The rod of a spring balancer links a piston inside to an eye on a robot's arm. It works in tension and slides with every move of the shoulder. Lengths are from the piston end, with the arm upright.

- Piston: a 60 mm bore, 17 mm deep, fits over the rod's end. Four M12 × 45 screws on a 34 mm circle come through 22 mm of iron.
- Guide: bronze bushes with a 60.02 mm bore at 290–340 and 454–504, then a wiper. Running play about 0.06 mm.
- Eye: its M30 × 2 shank is 42 mm long, and its shoulder seats at 517.
- Pull: 19 to 38 kN over a 226 mm stroke, up to 0.33 m/s.
- Dust and damp reach the outer end.
- 2,000 needed yearly.

Strength is not the difficulty. At the weakest section, round the 31 mm mouth of the eye's thread, 38 kN gives 38,000 / 2,065 = 18 MPa. Wear and rust decide, together with threads that see a changing load.

So the rod is turned from 42CrMo4, ground to 59.92 mm and hard-chromed 20 µm thick, with the threads masked. That makes 59.96 mm and leaves 0.06 mm of play in the bushes.

It is 517 mm long. At full stroke its inner end is still 64 mm behind the inner bush, so both bushes always guide it.

The piston end has four M12 threads 26 mm deep for the 23 mm of screw that arrives. The other end is relieved for 7 mm and then threaded M30 × 2 to 46 mm depth, 4 mm deeper than the shank, so the eye seats on its shoulder. Chamfers at both ends protect wiper and bushes.

CAD program (build123d, mm):

```python
"""Piston rod. z runs along it toward the eye; the piston end, from which the brief counts, lies at z = -125."""

import math
from functools import cache
from typing import NamedTuple
from build123d import *

def facing(normal, x_dir):
    return lambda x=0, y=0, z=0: Plane((x, y, z), x_dir=x_dir, z_dir=normal)


down = facing((0, 0, -1), (1, 0, 0))


def on(plane, x=0, y=0, z=0, turn=0, flip=False):
    """A plane shifted in its own axes, turned about its normal, and perhaps turned over."""
    return Plane(plane.location * Pos(x, y, z) * Rot(0, 0, turn) * Rot(180 * flip, 0, 0))


def polar(radius, angle, about=(0, 0)):
    return about[0] + radius * math.cos(math.radians(angle)), about[1] + radius * math.sin(math.radians(angle))


def circle(diameter, count, start=0):
    return tuple(polar(diameter / 2, start + 360 * k / count) for k in range(count))


def oblong(x0, x1, y0, y1, radius=0):
    return (x0, y0, radius), (x1, y0, radius), (x1, y1, radius), (x0, y1, radius)


METRIC = {3: (0.5, 3.4, 5.5, 2.5, 7), 4: (0.7, 4.5, 7, 3, 9), 5: (0.8, 5.5, 8.5, 4, 11), 6: (1, 6.6, 10, 5, 11.5), 8: (1.25, 9, 13, 6, 16),
          10: (1.5, 11, 16, 8, 19), 12: (1.75, 13.5, 18, 10, 22), 16: (2, 17.5, 24, 14, 28), 24: (3, 28, 36, 19, 50)}


class Bolts(NamedTuple):
    """A screwed joint. The face holds the mouths of the tapped holes and looks toward the heads; grip is what the screws pass through."""
    face: Plane
    spots: tuple
    d: int
    length: int
    grip: float

    @property
    def pitch(self):
        return METRIC[self.d][0]

    @property
    def thread(self):
        return math.ceil(self.length - self.grip + 1.6 * self.pitch)

    @property
    def pilot(self):
        return self.thread + math.ceil(2 * self.pitch)


PISTON_FACE = -125
ROD_END = 392
ROD_D = 60
ROD_GROUND = ROD_D - 0.08
PISTON_BOLTS = Bolts(down(z=PISTON_FACE), circle(34, 4, 45), 12, 45, 22)
EYE_THREAD = 30
EYE_PITCH = 2
EYE_SHANK = 42
EYE_RELIEF = 7
CUT = Mode.SUBTRACT


def outline(points):
    """A face inside corners (x, y), or (x, y, radius) where they are rounded."""
    points = [p for p, q in zip(points, (*points[1:], points[0])) if math.dist(p[:2], q[:2]) > 1e-6]
    turns = []
    for k, point in enumerate(points):
        here, radius = Vector(*point[:2]), point[2] if len(point) > 2 else 0
        a, b = ((Vector(*points[(k + step) % len(points)][:2]) - here).normalized() for step in (-1, 1))
        half = math.acos(max(-1, min(1, a.dot(b)))) / 2
        turns.append([here + a * (radius / math.tan(half)), here + (a + b).normalized() * (radius / math.sin(half) - radius), here + b * (radius / math.tan(half))] if radius else [here])
    return joined(turns)


def joined(turns):
    edges = []
    for turn, following in zip(turns, (*turns[1:], turns[0])):
        edges += [Edge.make_three_point_arc(*turn)] if len(turn) == 3 else []
        edges.append(Edge.make_line(turn[-1], following[0]))
    face = Face(Wire(edges))
    return face if face.normal_at().Z > 0 else -face


def rounds(d, z0, z1, plane=Plane.XY, mode=Mode.ADD, spots=((0, 0),)):
    with BuildSketch(plane.offset(z0)) as sketch:
        with Locations(*spots):
            Circle(d / 2)
    extrude(sketch.sketch, z1 - z0, dir=plane.z_dir, mode=mode)


def turned(profile, plane=Plane.XY, mode=Mode.ADD):
    with BuildSketch(Plane(plane.origin, x_dir=plane.x_dir, z_dir=-plane.y_dir)) as sketch:
        add(outline(profile))
    revolve(sketch.sketch, Axis(plane.origin, plane.z_dir), mode=mode)


def tapped(*joints, face=None, through=0):
    holes = []
    for bolts in joints:
        major, minor = bolts.d / 2, (bolts.d - bolts.pitch) / 2
        hole = make_turned(oblong(0, major, -through, 0) if through else ((0, 0), (major, 0), (major, -bolts.thread), (minor, -bolts.thread), (minor, -bolts.pilot), (0, -bolts.pilot)))
        holes += [on(face or bolts.face, *spot).location * hole for spot in bolts.spots]
    add(holes, mode=CUT)


@cache
def make_turned(profile):
    with BuildPart() as piece:
        turned(profile)
    return piece.part


PISTON_ROD = ((0, PISTON_FACE), (ROD_D / 2 - 1, PISTON_FACE), (ROD_GROUND / 2, PISTON_FACE + 1), (ROD_GROUND / 2, ROD_END - 2), (ROD_D / 2 - 1, ROD_END), (0, ROD_END))

with BuildPart() as rod:
    turned(PISTON_ROD)
    tapped(PISTON_BOLTS)
    rounds(EYE_THREAD + 1, ROD_END - EYE_RELIEF, ROD_END, mode=CUT)
    rounds(EYE_THREAD, ROD_END - EYE_SHANK - 4, ROD_END, mode=CUT)
    rounds(EYE_THREAD - EYE_PITCH, ROD_END - EYE_SHANK - 10, ROD_END, mode=CUT)

result = rod.part
```
